At the end of the electrolyser stack that has no pipes, one plate holds the cells shut. Sixteen M12 rods, 13 mm over their sleeves, stand at 48 mm pitch round a 192 mm square. Their springs press on the plate's outer face through 25 mm washers. The cells push back over the middle 162 mm square: 118 kN cold, an estimated 180 kN hot at full hydrogen pressure.

From the centre, x to the rear, y up, three 4 mm dowels at (-71, 69), (71, -69) and (65, 75) enter the inner face by 21 mm, or nearly 24 if the cells come out short. They must not carry the plate; the rods do that.

The front edge takes two M12 threads, 144 mm apart, for brackets, an earth lug or eye bolts with 20.5 mm shanks. The stack stands on the plate's lower edge in a damp cabinet, in a bay 250 mm wide. The hoist lifts 50 kg, and everything else weighs about 32. We build 200 a year.

Bending decides this plate. Taken as simply supported on the rods, it sees 0.39 × 180,000 / 25² = 112 MPa at 25 mm thick. 316L yields at 170 MPa or more. At 20 mm the stress would be 175 MPa, so that is too thin. Each further 5 mm would add 1.8 kg; at 25 mm the plate weighs about 9 kg and the stack 41.

Stainless steel needs no paint in the damp cabinet, so the earth lug meets bare metal. Both faces are ground, and the rest is milled.

The washers reach 108.5 mm from the centre, so 220 mm square just holds them. Rod holes of 14 mm leave 0.5 mm round the sleeves. The dowel holes are 6 mm, with 1 mm all round, so the rods carry the plate first. They go right through, as a dowel can come within 1.4 mm of the outer face.

The M12 holes sit at mid-thickness, with about 6 mm of steel on each side, and are threaded 24 mm deep so that eye bolts seat, though their 30 mm collars overhang the plate by 2.5 mm a side.

The model, in CadQuery:

```python
"""Closed end plate."""

import math
import cadquery as cq

PLATE = 220
PLATE_R = 3
CLOSED_T = 25
EDGE_BREAK = 0.3
MOUNT_D = 12
MOUNT_SPAN = 144
MOUNT_SINK = 13.2
MOUNT_CORE = 10.2
MOUNT_THREAD, MOUNT_DRILL = 24, 30  # depths: a DIN 580 eye bolt seats on its collar before it meets the tap's run-out
DRILL_POINT = 140
RODS_A_SIDE = 5
ROD_STEP = 48
ROD_HOLE = 14  # passes the sleeve
ROD_LEAD_IN = 1  # at both mouths of every rod hole: twice the step at the sleeve's end
DOWEL_X, DOWEL_Y = 71, 69  # the pair, from the stack's axis
KEY_X, KEY_Y = 65, 75  # the third
DOWEL_CLEAR = 6  # clear of the dowels, since the tie rods carry the plate
ROD_ROW = [(k - (RODS_A_SIDE - 1) / 2) * ROD_STEP for k in range(RODS_A_SIDE)]
RODS = [(x, y) for x in ROD_ROW for y in ROD_ROW if ROD_ROW[-1] in (abs(x), abs(y))]


def both_halves(points):
    return [*points, *[(-x, -y) for x, y in points]]


DOWELS = [*both_halves([(-DOWEL_X, DOWEL_Y)]), (KEY_X, KEY_Y)]


def mouths(plate, diameter):
    """The edges of the round holes of this diameter, on both faces of a flat piece."""
    return plate.faces("|Z").edges("%CIRCLE").filter(lambda edge: abs(edge.radius() - diameter / 2) < 0.01)


def end_plate(thickness):
    plate = (
        cq.Workplane("XY")
        .rect(PLATE, PLATE)
        .extrude(thickness)
        .edges("|Z")
        .fillet(PLATE_R)
        .faces("|Z")
        .edges()
        .chamfer(EDGE_BREAK)
        .faces(">Z")
        .workplane(origin=(0, 0, 0))
        .pushPoints(RODS)
        .hole(ROD_HOLE)
    )
    plate = mouths(plate, ROD_HOLE).chamfer(ROD_LEAD_IN)

    front = cq.Plane(origin=(-PLATE / 2, 0, thickness / 2), xDir=(0, 1, 0), normal=(-1, 0, 0))
    mounts = [(-MOUNT_SPAN / 2, 0), (MOUNT_SPAN / 2, 0)]
    plate = (
        plate.copyWorkplane(cq.Workplane(front))
        .pushPoints(mounts)
        .cskHole(MOUNT_D, MOUNT_SINK, 90, depth=MOUNT_THREAD)
        .copyWorkplane(cq.Workplane(front))
        .pushPoints(mounts)
        .hole(MOUNT_CORE, MOUNT_DRILL)
    )
    point = MOUNT_CORE / 2 / math.tan(math.radians(DRILL_POINT / 2))
    for x, y in mounts:
        bottom = front.toWorldCoords((x, y, -MOUNT_DRILL))
        plate = plate.cut(cq.Solid.makeCone(MOUNT_CORE / 2, 0, point, bottom, cq.Vector(1, 0, 0)))
    return plate


plate = (
    end_plate(CLOSED_T)
    .faces(">Z")
    .workplane(origin=(0, 0, 0))
    .pushPoints(DOWELS)
    .hole(DOWEL_CLEAR)
)

result = mouths(plate, DOWEL_CLEAR).chamfer(EDGE_BREAK)
```
